A small satellite has two 1 N thrusters that fire outward through its side. Each needs a support on the lower deck; four are needed a year.

Datum: the deck's top face, directly under the plane in which the thruster's insulating washers seat. Outward is positive.
- The thruster's axis is horizontal, 55 mm above the deck.
- Its valve, 22 mm in diameter, reaches back through the seat plane.
- Two M4 screws hold its flange, 17 mm to either side of the axis.
- The deck offers two M5 threads at -64 mm, 14 mm to either side. They lie in a 14 mm rib; the deck's solid rim begins at -16 mm. Between them is only a thin floor.
- The thruster weighs 0.33 kg and sees 8.5 g at launch.

The thruster looks sideways and the threads are in the floor, so the part is an angle. I mill it from 6061 on its side, which cuts the whole L profile in one set-up; the holes follow in a jig.

The foot is 74 long, so it bears on both the rib and the solid rim and bridges the thin floor. Foot and upright are 10 thick and 44 wide. The upright has a 23 bore, which clears the valve by 0.5 all round, and two M4 threads.

At 8.5 g the thruster pushes outward with 0.33 × 9.81 × 8.5 = 27.5 N. Acting 45 above the foot, on a section modulus of 733 mm³, that is 1.7 MPa, so strength does not decide the thickness; ten millimetres gives the M4 screws a full thread. A 12 radius fills the inner corner.

The model, in build123d:

```python
"""Thruster bracket."""

from functools import cache
from build123d import *

CLEAR = {3: 3.4, 4: 4.5, 5: 5.5, 6: 6.6}
ISOLATOR_T = 4
DECK_T = 25
AFT_Z = 70
RAILS = (230, 330, 430)  # ribs that equipment is screwed to
THRUSTER_Z = 150
THRUSTER_R = 498
THRUSTER_SCREWS = 34
BRACKET_W = 44
BRACKET_T = 10
BRACKET_SCREWS = 28
THRUSTER_SEAT = 23
DOWN = (Align.CENTER, Align.CENTER, Align.MAX)
FLIP = Rot(180, 0, 0)


def level(z, points, up=True):
    """Places on a face at height z that looks up or down."""
    return [Pos(x, y, z) * (Location() if up else FLIP) for x, y in points]


def facing(point, way):
    """A place on a face that looks along way."""
    return Location(Plane(point, z_dir=way))


def drill(places, d, depth):
    with Locations(*places):
        Cylinder(d / 2, depth, align=DOWN, mode=Mode.SUBTRACT)


def nearest(sketch, *points):
    return [sketch.vertices().sort_by_distance((*p, 0))[0] for p in points]


THRUSTER_UP, BRACKET_R = THRUSTER_Z - AFT_Z - DECK_T, THRUSTER_R - ISOLATOR_T


@cache
def make_thruster_bracket():
    """An angle whose upright's outer face is x = 0."""
    back, top = RAILS[2] - BRACKET_R - 10, THRUSTER_UP + 20
    with BuildPart() as bracket:
        with BuildSketch(Plane.XZ) as outline:
            Polygon((back, 0), (0, 0), (0, top), (-BRACKET_T, top), (-BRACKET_T, BRACKET_T), (back, BRACKET_T), align=None)
            fillet(nearest(outline, (-BRACKET_T, BRACKET_T)), 12)
        extrude(amount=BRACKET_W / 2, both=True)
        drill([facing((0, 0, THRUSTER_UP), (1, 0, 0))], THRUSTER_SEAT, BRACKET_T)
        drill([facing((0, s * THRUSTER_SCREWS / 2, THRUSTER_UP), (1, 0, 0)) for s in (-1, 1)], 4, BRACKET_T)
        drill(level(BRACKET_T, [(RAILS[2] - BRACKET_R, s * BRACKET_SCREWS / 2) for s in (-1, 1)]), CLEAR[5], BRACKET_T)
    return bracket.part


result = make_thruster_bracket()
```
